- Sits between the gear cup and the output flange of a robot's wrist drive. The cup's screws pass through it.
- Datum: joint axis; z = 0 at the housing's mouth, positive inward.
- Output flange: face at z = 9, with six M3 threads on Ø19, evenly spaced from 0°, and two holes for 3 mm dowels on Ø23, at 30° and 210°.
- Roller bearing: inner ring with 30 mm bore, from z = 6 to 16. It must be clamped against the flange.
- Gear cup: its boss, Ø27.2, starts at z = 19, with a 0.15 mm gritted friction shim in front of it.
- A cable tube, Ø12.04, is pressed in along the axis and centres the cup.
- Torque: 54 N m at the peak, in both directions.
- Greased, closed space.
- Yearly need: 1500.

All of the wrist's torque crosses a ring only 9 mm thick, between the Ø12 bore and the Ø30 bearing seat, and that ring is full of holes. The webs between bore and screw holes are 1.8 mm. It is therefore turned from 42CrMo4, then drilled, reamed and blackened.

The seat is Ø30.02, a light press in the bearing. A Ø38 lip behind it pulls the inner ring against the flange. The front face stops 0.15 mm short of the flange, so that the screws' force goes through the ring.

The dowels are pressed in here, in holes 0.02 under size, and slide into the flange. Without any help from friction, each would carry 54 / (2 × 0.0115) = 2.3 kN, or 161 MPa on its 3 x 4.85 mm seat.

The rear face is flat and ends at z = 18.85, which leaves exactly the shim's thickness before the cup.

CAD program (build123d, mm):

```python
"""Small output hub."""

import math
from collections import namedtuple
from build123d import *

class Sizes:
    """A named list of sizes."""

    def __init__(self, **sizes):
        vars(self).update(sizes)


LEAD_IN = 0.5
ROLLER_Z = 6
HUB_Z = 9
FLANGES_T = 8
SEAL_W = 4
SEAL_RIB = 1
CASE_FLOOR = 6
SHIM_T = 0.15
DOWEL_L = 10
DOWEL_PRESS = 0.02
WASHER_H = 1
TUBE_WALL, TUBE_SEAL_W, TUBE_BALL_W = 1.5, 3, 4
BRAKE_PLATE = 2
DISC_ROOM = 0.5  # the shaft's shoulder and flats end this far short of the friction plate's face, so that the brake's disc floats
ENCODER_T, ENCODER_SEAT, PULLER_GAP, READ_GAP, READER = 2.5, 3, 1.5, 0.5, (5, 3.4, 2.5)
NIP = 0.15  # left open beside each ring of the roller bearing, so that the screws clamp the ring, and behind the toothed ring
BOARD_T = 1.6
TONGUE = 8
POST_ANGLES = (60, -60, 120, -120)  # the first two carry the rear plate
ROTOR_COLLAR = 1
Socket = namedtuple("Socket", "kind mouth y pins tails")


class Cartridge(Sizes):
    """One size of drive, with its stations along the axis."""

    def __init__(self, **sizes):
        super().__init__(**sizes)
        self.rated = min(round(self.motor_torque * self.ratio * self.efficiency), self.gear_torque)
        self.roller_end = ROLLER_Z + self.roller_w
        self.cup_z = self.roller_end + 3
        self.ring_z = self.cup_z + self.cup_l
        self.ring_end = self.ring_z + self.ring_w
        self.split = self.ring_end - 1.5
        self.case_z = self.split + self.support_t
        self.ledge_z = self.split + FLANGES_T
        self.shaft_z = self.ring_end - 2
        self.washer_z = self.ring_end + SEAL_W + SEAL_RIB
        self.front_z = self.washer_z + WASHER_H
        self.rotor_z = self.front_z + self.ball_w + 0.5
        self.stack_z = self.rotor_z + 1
        self.stack_end = self.stack_z + self.stack
        self.collar_z = self.rotor_z if self.front_collar else self.stack_end + self.overhang
        self.collar_end = self.collar_z + ROTOR_COLLAR
        self.hub_z = max(self.stack_end, self.collar_end) + 0.5
        self.rear_z = self.hub_z + 1
        self.brake_z = self.rear_z + self.ball_w
        self.flats_z = self.brake_z + BRAKE_PLATE - DISC_ROOM
        self.floor_z = self.stack_end + self.coil + 1
        self.back = self.floor_z + CASE_FLOOR
        self.brake_end = self.brake_z + self.brake_l
        self.encoder_z = self.brake_end - ENCODER_SEAT
        self.tube_ball_z = self.encoder_z - TUBE_BALL_W
        self.tube_seal_z = self.tube_ball_z - TUBE_SEAL_W - 0.5
        self.track_z = self.brake_end + PULLER_GAP
        self.tube_end = self.track_z + ENCODER_T
        self.board_z = self.tube_end + READ_GAP + READER[2]
        self.post_l = round(self.board_z - self.back)
        self.board_top = self.board_z + BOARD_T
        self.plate_z = self.board_top + self.plate_rise
        self.tie_x = self.post_pcd / 2 * math.cos(math.radians(POST_ANGLES[0])) + TONGUE
        self.tie_z = self.plate_z - self.bundle / 2
        self.coil_r = (self.stator / 2 - self.rim + self.air / 2 + 1.3) / 2
        self.cam_pcd = (self.journal + self.shaft_bore) / 2
        self.tube_bore = self.tube - 2 * TUBE_WALL
        self.board_hole = round(self.tube_bore + 1)
        self.ball = self.journal, self.ball_od, self.ball_w
        self.tube_ball = self.tube, self.tube_ball_od, TUBE_BALL_W


SMALL = Cartridge(
    name="Small", axes=(4, 5, 6), motor_torque=0.5, ratio=100, efficiency=0.8, gear_torque=24, peak=54, rotor_seals="rubber NBR",
    neck=78, flange=72, pocket=52, radial_m=3, radial_l=8, radial_n=12, link_dowel=3, link_pcd=65, tube=12, tube_seal=16, tube_ball_od=18,
    roller_d=30, roller_od=55, roller_w=10, roller_pitch=42.1, roller=3.8, lip=38, retainer=70, retainer_pcd=64, retainer_n=8,
    pitch_d=43.2, cup_l=21.5, cup_room=48, boss=27.2, boss_t=3.6, cup_pcd=19, cup_m=3, cup_screw=25, cup_n=6, dowel=3, dowel_pcd=23,
    ring=60, ring_w=6.5, ring_pcd=54, ring_m=3, ring_screw=12, ring_n=12, ring_head=5.8, cam_screw=10, cam_n=4,
    od=76.5, mount_pcd=70.5, mount_step=60, under_lugs=(), case_dowels=(), case=64, support_t=5.5,
    stator=60, stack=10, coil=4.5, coil_groove=(44, 58.4), air=43, rim=1.8, rotor_bore=33, overhang=1, front_collar=False, lead_hole=5,
    journal=25, ball_od=32, ball_w=4, washer_bore=29, washer_t=0.25, shaft_bore=13.5, brake_seat=23, flats=21.4, encoder_seat=21,
    brake=46, brake_l=12, brake_pcd=39.5, brake_m=2.5, brake_screw=16, encoder=33, out_encoder=20,
    post_pcd=54, plate_rise=8, board=62, lane=14.5, brake_y=25, phase_wire="AWG20", phase_amps=4, brake_amps=0.25,
    sockets={"power": Socket("Nano-Fit 1x2", -0.5, 18.2, ("+48V", "GND"), (17, 46)),
             "control": Socket("GH 4", 6, 9.9, ("+24V_SAFE", "CAN_H", "CAN_L", "+48V_LOGIC"), (15, 39))},
    bus_wire="AWG22", bus_amps=4, returns=1, bundle=3.1, motor_lead=37, brake_lead=25)
FLIP = Rot(180, 0, 0)
CLEARANCE = {2.5: 2.9, 3: 3.4, 4: 4.5, 5: 5.5, 6: 6.6, 8: 9}
PITCH = {2.5: 0.45, 3: 0.5, 4: 0.7, 5: 0.8, 6: 1, 8: 1, 16: 1.5, 20: 1.5}  # M8, M16 and M20 are the sockets' fine threads
Holes = namedtuple("Holes", "name places d depth kind head sunk", defaults=("plain", 0, 0))


def circle_of(pcd, angles, z, facing=1):
    """Places on a bolt circle, on a face that looks along +z or -z."""
    return [Rot(0, 0, a) * Pos(pcd / 2, 0, z) * (FLIP if facing < 0 else Pos()) for a in angles]


def evenly(count, start=0):
    return [start + 360 * k / count for k in range(count)]


def corners(profile):
    """(radius, z) along a turned profile of (diameter, z) or (diameter, z, chamfer)."""
    spots, out = [Vector(p[0] / 2, p[1]) for p in profile], []
    for k, (p, spot) in enumerate(zip(profile, spots)):
        out += [spot + (spots[n % len(spots)] - spot).normalized() * p[2] for n in (k - 1, k + 1)] if len(p) > 2 else [spot]
    return [(v.X, v.Y) for v in out]


def half_section(profile):
    with BuildSketch(Plane.XZ) as section:
        with BuildLine():
            Polyline(corners(profile), close=True)
        make_face()
    return section.sketch


def turned(profile, holes=()):
    """A revolved piece with its holes."""
    with BuildPart() as piece:
        revolve(half_section(profile), Axis.Z)
        if holes:
            add(drilled(holes), mode=Mode.SUBTRACT)
    return piece.part


def drilled(holes):
    """What the holes take away. Blind threads are drilled three pitches deeper, reamed holes one millimetre."""
    cuts = []
    for h in holes:
        mouth = {"sink": [(1.2 * h.head, 0.1 * h.head), (h.d, (h.d - h.head) / 2)], "counterbore": [(h.head, 0), (h.head, -h.sunk), (h.d, -h.sunk)],
                 "mark": [(h.d, 1)]}.get(h.kind, [(h.d, 0)])
        floor = [(0, -h.depth - 0.3 * h.d * (h.kind == "mark"))]
        if h.kind in ("tap", "ream"):
            core, deep = (h.d - PITCH[h.d], h.depth + 3 * PITCH[h.d]) if h.kind == "tap" else (round(h.d - 0.2, 1), h.depth + 1)
            floor = [(core, -h.depth), (core, -deep), (0, -deep - 0.18 * core)]
        cut = turned([(0, mouth[0][1]), *mouth, (h.d, -h.depth), *floor])
        cuts += [place * cut for place in h.places]
    return cuts


def dowel_places(j, z=HUB_Z, facing=1):
    return circle_of(j.dowel_pcd, evenly(2, 180 / j.cup_n), z, facing)


def output_hub(j):
    """The cup's screws draw it toward the flange, with the roller bearing's inner ring between their lips."""
    face, back, seat = HUB_Z + NIP, j.cup_z - SHIM_T, j.roller_d + 0.02
    return ([(j.tube, face, 0.3), (seat, face, LEAD_IN), (seat, j.roller_end), (j.lip, j.roller_end, 0.3), (j.lip, back, 0.3), (j.tube, back, LEAD_IN)],
            [Holes("cup screws", circle_of(j.cup_pcd, evenly(j.cup_n), face, -1), CLEARANCE[j.cup_m], back - face),
             Holes("dowel holes", dowel_places(j, face, -1), j.dowel - DOWEL_PRESS, DOWEL_L / 2 - NIP, "ream")])


result = turned(*output_hub(SMALL))
```
